We need the pin on which a pallet truck's roller arm swings inside its fork, 600 a year. All positions count from the fork's middle.

The fork's flanks stand at 85 mm to each side and slide through pallet openings, so nothing may stick out. Behind each 6.35 mm wall sits a welded plate, 9.5 mm thick and 56 mm long, with its middle at 73.9 mm. Wall and plate share a reamed 22 mm hole. You may drill the plates, and the fork is open from below.

The arm turns through 53° on greased, lined bushes of 22 mm bore. Take the full 27.5 kN on the two outer ones, which reach from 48.5 to 68.5 mm. The pin must neither turn in the fork nor wander out. It works close to a dusty floor.

The flush flanks rule out heads and circlips at the ends. The pin is therefore a plain bar 169 mm long, which ends 0.5 mm inside each flank. A 4 mm cross hole, 73.9 mm from the middle, takes a spring pin through one of the welded plates. That stops both turning and wandering, and it can be driven in from inside the channel.

Bending sets the steel. Each side carries 13.75 kN, 18.6 mm from the middle of its support. That makes 256 Nm, or about 246 MPa on a 22 mm bar. I turn it from 42CrMo4, then induction-harden and grind it, as the bushes need a hard, smooth surface in the dust.

It is ground to 21.96 mm, which leaves 0.04 mm in the reamed holes, so it slides in by hand. Chamfers of 1 mm lead it through both walls and all the bushes.

The model, in build123d:

```python
"""Fork pin. It ends inside the fork's flanks; a spring pin through one boss locks it."""

import math
from build123d import *

T6 = 6.35
T10 = 9.53
PLAY = 0.04  # off turned pins that turn or slide
X = Vector(1, 0, 0)
FORK_W = 170
LOCK_PIN = 4
MAIN_PIN = 22
BOSS_Y = FORK_W / 2 - T6 - T10 / 2


def outline(*corners):
    """A flat face through corners (x, y) or (x, y, radius)."""
    if sum(a[0] * b[1] - a[1] * b[0] for a, b in zip(corners, corners[1:] + corners[:1])) < 0:
        corners = corners[::-1]
    points, stops = [Vector(c[0], c[1]) for c in corners], []
    for k, (p, c) in enumerate(zip(points, corners)):
        u, v = (points[k - 1] - p).normalized(), (points[(k + 1) % len(points)] - p).normalized()
        r, half = c[2] if len(c) > 2 else 0, math.acos(max(-1, u.dot(v))) / 2
        stops.append((p + u * (r / math.tan(half)), p + (u + v).normalized() * (r / math.sin(half) - r), p + v * (r / math.tan(half))) if r else (p,))
    edges = []
    for here, there in zip(stops, stops[1:] + stops[:1]):
        edges += [Edge.make_three_point_arc(*here)] if len(here) > 1 else []
        edges += [Edge.make_line(here[-1], there[0])] if (here[-1] - there[0]).length > 1e-5 else []
    return Face(Wire(edges))


def aim(point, axis, across=None):
    """A place at the point whose z lies along the axis."""
    return Plane(origin=point, z_dir=axis, x_dir=across).location


def drill(places, d, depth):
    """Holes in the open part, each from its place down its z."""
    with Locations(*places):
        Cylinder(d / 2, depth, align=(Align.CENTER, Align.CENTER, Align.MAX), mode=Mode.SUBTRACT)


def turned(profile):
    """A round piece about z from its half section, (radius, z) or (radius, z, fillet)."""
    with BuildPart() as piece:
        with BuildSketch(Plane.XZ):
            add(outline(*profile))
        revolve(axis=Axis.Z)
    return piece.part


r, half = (MAIN_PIN - PLAY) / 2, FORK_W / 2 - 0.5
with BuildPart() as pin:
    add(turned([(0, -half), (r - 1, -half), (r, 1 - half), (r, half - 1), (r - 1, half), (0, half)]))
    drill([aim((MAIN_PIN, 0, BOSS_Y), X)], LOCK_PIN, 2 * MAIN_PIN)

result = pin.part
```
